- Ties together the two roller plates of a fork carriage, and carries its pallet sensing.
- x from the centre, z up, with the forks near the floor. Roller plates: inner faces at x = ±210. Fork bars leave z = 227 to 545 open.
- Two front plates meet it at |x| = 95 to 101.
- A hinged paddle's tail, 36 mm wide, passes through and rests on it at z = 375. It swings up to z = 404.5. The paddle's lugs stand at |x| = 29 to 35.
- Junction box at (72, 315): two M4 screws 72 mm apart, one above the other, and an 18 mm cable gland. A sensor lead passes at (63, 385) in a grommet for a 12 mm hole in 6 mm plate.
- If one fork carries everything, 13.7 kN may cross from side to side.
- 150 a year.

A flat sheet across the carriage is stiff in just the direction that a one-sided load racks it. I use 6 mm S355, laser cut to 420 x 310 mm and welded to the roller plates at both ends. The grommet asks for 6 mm too, and it is enough for M4 threads.

The tail's slot is 58 mm wide, the space between the lugs, and 32 mm high. Its lower edge at z = 375 is the paddle's rest, so no separate stop is needed, and its upper edge clears the raised tail by about 2.5 mm.

At the slot, 278 mm of height remains. If all 13.7 kN crossed there, the shear would be 8 MPa.

The other openings are a 20 mm hole for the gland, a 12 mm one for the grommet, and two M4 threads for the junction box.

The model, in CadQuery:

```python
"""Back plate, drawn lying flat: y here is the height z on the carriage, and the thickness rises toward the forks."""

import cadquery as cq

SIDES = (-1, 1)
BAR_H = 95
BAR_TOP = 640
BAR_SPAN = 508
BAR_BOTTOM = BAR_TOP - BAR_SPAN
WEB_BOTTOM, WEB_TOP = BAR_BOTTOM + BAR_H, BAR_TOP - BAR_H
BACK_T = 6
CHEEK_X = 210
PADDLE_Z = 365
KNUCKLE_D = 20
PADDLE_LUG_X = 29
TAIL_SLOT_H = 32
TAIL_Z = PADDLE_Z + KNUCKLE_D / 2
JUNCTION_AT = (72, 315)
JUNCTION_HOLES = 72
JUNCTION_SOCKETS = [(-9, -14), (9, -14), (-9, 14), (9, 14)]
PALLET_WAY = (JUNCTION_AT[0] + JUNCTION_SOCKETS[2][0], 385)
PALLET_WAY_D = 12

x, z = JUNCTION_AT
plate = (
    cq.Workplane("XY")
    .moveTo(0, (WEB_BOTTOM + 8 + WEB_TOP) / 2)
    .rect(2 * CHEEK_X, WEB_TOP - WEB_BOTTOM - 8)
    .moveTo(0, TAIL_Z + TAIL_SLOT_H / 2)
    .rect(2 * PADDLE_LUG_X, TAIL_SLOT_H)  # the paddle's tail rests on this slot's edge
    .pushPoints([(x, z + s * JUNCTION_HOLES / 2) for s in SIDES])
    .circle(4 / 2)
    .pushPoints([JUNCTION_AT])
    .circle(20 / 2)
    .pushPoints([PALLET_WAY])
    .circle(PALLET_WAY_D / 2)
    .extrude(BACK_T)
)

result = plate
```
